- Friction ring that slows a prosthetic knee in both directions.
- It is bonded into a round seat, 34.3 mm across and 1.5 mm deep, in an aluminium damper that turns with the knee shaft. It rubs on a hard-anodised side plate with a round face 52 mm across.
- The 10 mm shaft carries two keys that reach 6.4 mm from its axis; the ring must pass over them.
- Round the shaft the plate is only a thin lip out to 12 mm diameter, which must not be loaded.
- Spring force: 1.5 kN as set, 2.4 kN at most.
- Wanted: about 5 N m, and less than 6, at 1.5 kN.
- Swings up to 90°, dry, with some dust.
- 50 a year.

The torque must be low although the spring force is high, so both radius and friction are kept small. The ring runs from 13.4 to 34 mm diameter, a mean radius of 11.85 mm. With a graphited phenolic laminate at friction 0.27 it gives 0.27 × 1,500 × 11.85 = 4.8 N m. An ordinary brake lining at 0.45 would give 8 N m, over the limit.

The bore clears the keys, which need 12.8 mm, and keeps the track off the thin lip. The area is 767 mm², so the pressure is 2 MPa.

At 3 mm thick, half the ring sits in the seat, which centres it, and half stands out to wear.

It is a plain flat ring cut from sheet, with no edge work.

CAD program (CadQuery, mm):

```python
"""Small pad. It passes over the keys, and its track lies outside the side plate's thin lip round the shaft."""

import cadquery as cq

PAD_T = 3
SMALL_PAD = (13.4, 34)


def ring(bore, outside, length):
    return cq.Workplane("XY").circle(outside / 2).circle(bore / 2).extrude(length)


result = ring(*SMALL_PAD, PAD_T)
```
